- Closes the opening in a lathe's pedestal, in front of the coolant tank, and opens by hand to at least 90°.
- Datum: the opening's lower left corner, on the outer face of the pedestal's 4 mm front sheet. The opening is 156.5 mm wide and 416 mm high.
- Hinge: two 6 mm pins on an upright axis, 128 mm to the right and 10 mm behind the face. Each is pressed into its lug from inside the door, once the door is in place, and stands 12 mm out; the lugs' facing sides lie at heights 0.2 and 415.8 mm.
- Snap-in pull: cut-out 98 × 20 mm, corners 2 mm.
- Snap-in latch: upright cut-out 28 × 82 mm, corners 8 mm, its middle 32 mm right and 198.5 mm up. The barbs of both catch 2 mm behind their bezels.
- Oil and coolant splash it daily.
- 300 a year.

The door must hang on two fixed pins and shut without a frame of its own. I fold it from 2 mm DC01, the thickness that the snap-in barbs need, and powder coat it against coolant.

- **Folds:** the top and bottom edges turn back to a depth of 20 mm. They stiffen the door and carry the 6.2 mm pin holes. Over the folds it is 415 mm high, which leaves 0.3 mm to each lug.
- **Latch side:** the face laps 8 mm over the pedestal, so the sheet itself is the stop. The folds are cut back 12 mm from this edge; otherwise they would strike the pedestal.
- **Hinge side:** the edge lies 25 mm beyond the axis. Its front corner swings on √(25² + 12²) = 27.7 mm, and the opening's edge is 28.5 mm away, so it passes with 0.8 mm to spare.

The part in build123d (millimetres):

```python
"""Pedestal door, drawn where it stands in the lathe: x to the right, y to the back, z up. The brief's datum lies at (1574, -200, 133.5)."""

import math
from build123d import *

PLANES = {"X": Plane.YZ, "Y": Plane.XZ, "Z": Plane.XY}
ORIGIN = (0, 0)
SHEET = 2
PED_FRONT = -200
DOOR_X0 = 1566
DOOR_X1 = 1727
DOOR_Z0 = 134
DOOR_Z1 = 549
DOOR_PIVOT = (1702, -190)
PULL_AT, LATCH_AT, PULL_HOLE, LATCH_HOLE = (1644, 497), (1606, 332), (98, 20), (28, 82)


def rect(u0, u1, v0, v1, r=0):
    return [(u0, v0, r), (u1, v0, r), (u1, v1, r), (u0, v1, r)]


def centred(w, h, r=0, at=ORIGIN):
    return rect(at[0] - w / 2, at[0] + w / 2, at[1] - h / 2, at[1] + h / 2, r)


def disc(d, at=ORIGIN):
    return Face(Wire.make_circle(d / 2, Plane((*at, 0))))


def bordered(*edges):
    """A face inside lines (two points each) and arcs (three)."""
    return Face(Wire([Edge.make_line(*e) if len(e) == 2 else Edge.make_three_point_arc(*e) for e in edges if math.dist(e[0], e[-1]) > 1e-6]))


def face_of(outline):
    if isinstance(outline, Face):
        return outline
    corners = []
    for before, point, after in zip(outline[-1:] + outline[:-1], outline, outline[1:] + outline[:1]):
        here, r = Vector(*point[:2]), sum(point[2:])
        a, b = (Vector(*before[:2]) - here).normalized(), (Vector(*after[:2]) - here).normalized()
        half = math.radians(a.get_angle(b)) / 2
        arc = [a * (r / math.tan(half)), (a + b).normalized() * (r / math.sin(half) - r), b * (r / math.tan(half))] if r else [Vector()]
        corners.append([tuple(here + v)[:2] for v in arc])
    return bordered(*[edge for this, then in zip(corners, corners[1:] + corners[:1]) for edge in (this, (this[-1], then[0]))])


def prism(axis, outline, a, b, mode=Mode.ADD, at=(ORIGIN,)):
    """Extrudes an outline, or copies of it, from a to b along an axis."""
    plane, sense = PLANES[axis], -1 if axis == "Y" else 1
    with BuildSketch(plane.offset(sense * a)) as sketch:
        with Locations(*at):
            add(face_of(outline))
    extrude(sketch.sketch, amount=abs(b - a), dir=plane.z_dir * math.copysign(1, sense * (b - a)), mode=mode)


def cut(axis, outline, a, b, at=(ORIGIN,)):
    prism(axis, outline, a, b, Mode.SUBTRACT, at)


def holes(axis, d, points, a, b):
    cut(axis, disc(d), a, b, points)


def strip(path, t, r=None):
    """The section of sheet that lies to the left of a path, bent to the inside radius r, or to a point's own."""
    ways = [(Vector(*b[:2]) - Vector(*a[:2])).normalized() for a, b in zip(path, path[1:])]
    near, far = [], []
    for k, point in enumerate(path):
        a, b = ways[max(k - 1, 0)], ways[min(k, len(ways) - 1)]
        inside, turn = sum(point[2:]) or r or t, a.cross(b).Z
        radii = (0, 0) if abs(turn) < 1e-9 else (inside + t, inside) if turn > 0 else (inside, inside + t)
        side = Vector(-(a + b).Y, (a + b).X) * (t / (1 + a.dot(b)))
        near.append((*point[:2], radii[0]))
        far.append((point[0] + side.X, point[1] + side.Y, radii[1]))
    return near + far[::-1]


def folded(axis, path, t, a, b, r=None):
    prism(axis, strip(path, t, r), a, b)


face, edge = PED_FRONT - SHEET, DOOR_PIVOT[1] + 8
with BuildPart() as piece:
    folded("X", [(edge, DOOR_Z1), (face, DOOR_Z1), (face, DOOR_Z0), (edge, DOOR_Z0)], SHEET, DOOR_X0, DOOR_X1)
    cut("Y", centred(24, 10), face, edge, [(DOOR_X0, DOOR_Z0), (DOOR_X0, DOOR_Z1)])
    holes("Z", 6.2, [DOOR_PIVOT], DOOR_Z0, DOOR_Z1)
    cut("Y", centred(*PULL_HOLE, 2, PULL_AT), face, PED_FRONT)
    cut("Y", centred(*LATCH_HOLE, 8, LATCH_AT), face, PED_FRONT)

result = piece.part
```
